A robot carries its own electronics: a 136 x 76 mm board with four M3 fixings on 126 x 66 mm, which reads the motor sensors. The box for it sits on an unmachined cast pad of the moving turntable with four M6 threads on 130 x 30 mm, over a 160 x 82 mm foam gasket that has a 100 x 50 mm opening. Six panel sockets with M16 x 1.5 threads and a 20 mm hexagon bring in the leads, and another six such places are wanted for extra axes and a vent. It must stay tight against hose water with a flat lid, which comes off for service; 400 a year.

Twelve threaded entries and a sealed rim call for real wall thickness, which a folded sheet box lacks. Milling from solid would turn most of the block into chips. At 400 a year a sand casting in A356 needs only a simple pattern, and with 1.5° of draft inside and out it needs no core.

The box measures 184 x 112 x 142 mm. Its 6 mm walls give an M16 x 1.5 thread four turns. Six entries sit in each end wall, 25 and 30 mm apart so that the hexagons clear each other, and 95 to 125 mm above the foot, where the sockets' short leads can bend down to the board.

A post in each corner takes an M6 lid screw. The 8 mm floor is drilled through for the fixings and tapped through for the board; these holes lie over the foot gasket, which shuts them. Only the rim is faced, and the box is powder-coated.

The model, in OpenSCAD:

```openscad
// Converter box.

$fn = 96;
eps = 0.01;

CLEAR_6 = 6.6;
PITCH_6 = 1;
CORNERS = [[1, 1], [-1, 1], [-1, -1], [1, -1]];

BOX_L = 184;
BOX_W = 112;
BOX_H = 142;
BOX_WALL = 6;
BOX_FLOOR = 8;
BOX_DRAFT = 1.5;
BOX_CORNER = 10;
BOX_EDGE = 4;
BOARD_L = 136;
BOARD_W = 76;
POST = 13;
ENTRY_Z = 110;
ENTRY_D = 16;

function taper(length) = length * tan(BOX_DRAFT);

function grid(w, h) = [for (c = CORNERS) [c.x * w / 2, c.y * h / 2]];

function arc(centre, r, from, to, steps = $fn / 4) =
    [for (k = [0:steps]) let (a = from + (to - from) * k / steps) centre + r * [cos(a), sin(a)]];

// The inside of the converter box, with a post in each corner.
function box_room(inset) =
    let (
        x = BOX_L / 2 - BOX_WALL,
        y = BOX_W / 2 - BOX_WALL,
        quarter = concat(
            arc([x - 5, y - POST - 5], 5 - inset, 0, 90),
            arc([x - POST + 4, y - POST + 4], 4 + inset, 270, 180),
            arc([x - POST - 5, y - 5], 5 - inset, 0, 90)
        ),
        last = len(quarter) - 1
    )
    [for (c = CORNERS, k = [0:last])
        let (p = quarter[c.x * c.y > 0 ? k : last - k]) [c.x * p.x, c.y * p.y]];

module room() {
    top = BOX_H + 1;
    lower = box_room(taper(BOX_H - BOX_FLOOR));
    upper = box_room(taper(BOX_H - top));
    n = len(lower);
    polyhedron(
        points = concat(
            [for (p = lower) [p.x, p.y, BOX_FLOOR]],
            [for (p = upper) [p.x, p.y, top]]
        ),
        faces = concat(
            [[for (k = [0:n - 1]) k]],
            [[for (k = [n - 1:-1:0]) n + k]],
            [for (k = [0:n - 1]) [k, n + k, n + (k + 1) % n]],
            [for (k = [0:n - 1]) [k, n + (k + 1) % n, (k + 1) % n]]
        )
    );
}

// Drafted outside with a rounded bottom edge.
module body() {
    edge_x = BOX_CORNER - taper(BOX_H - BOX_EDGE) - BOX_EDGE / cos(BOX_DRAFT);
    hull()
        for (p = grid(BOX_L - 2 * BOX_CORNER, BOX_W - 2 * BOX_CORNER))
            translate(p)
                rotate_extrude()
                    polygon(concat(
                        [[0, 0]],
                        arc([edge_x, BOX_EDGE], BOX_EDGE, -90, -BOX_DRAFT),
                        [[BOX_CORNER, BOX_H], [0, BOX_H]]
                    ));
}

module floor_holes(spots, d) {
    for (p = spots)
        translate([p.x, p.y, -eps])
            cylinder(d = d, h = BOX_FLOOR + 2 * eps);
}

module lid_screws(d = 6, depth = 14) {
    deep = depth + 2 * PITCH_6;
    for (p = grid(BOX_L - 18, BOX_W - 18))
        translate([p.x, p.y, BOX_H]) {
            translate([0, 0, -depth])
                cylinder(d = d, h = depth + eps);
            translate([0, 0, -deep])
                cylinder(d = d - PITCH_6, h = deep);
        }
}

// Cable entries, square to the drafted end wall.
module entries() {
    depth = BOX_WALL + 4;
    translate([BOX_L / 2 - taper(BOX_H - ENTRY_Z), 0, ENTRY_Z])
        rotate([0, 90 + BOX_DRAFT, 0])
            for (x = [-15, 15], y = [-25, 0, 25])
                translate([x, y, -depth])
                    cylinder(d = ENTRY_D, h = depth + 0.5);
}

difference() {
    body();
    room();

    // fixing screws
    floor_holes(grid(130, 30), CLEAR_6);
    // board spacers
    floor_holes(grid(BOARD_L - 10, BOARD_W - 10), 3);
    lid_screws();
    // cable entries and spare entries
    for (a = [0, 180])
        rotate(a)
            entries();
}
```
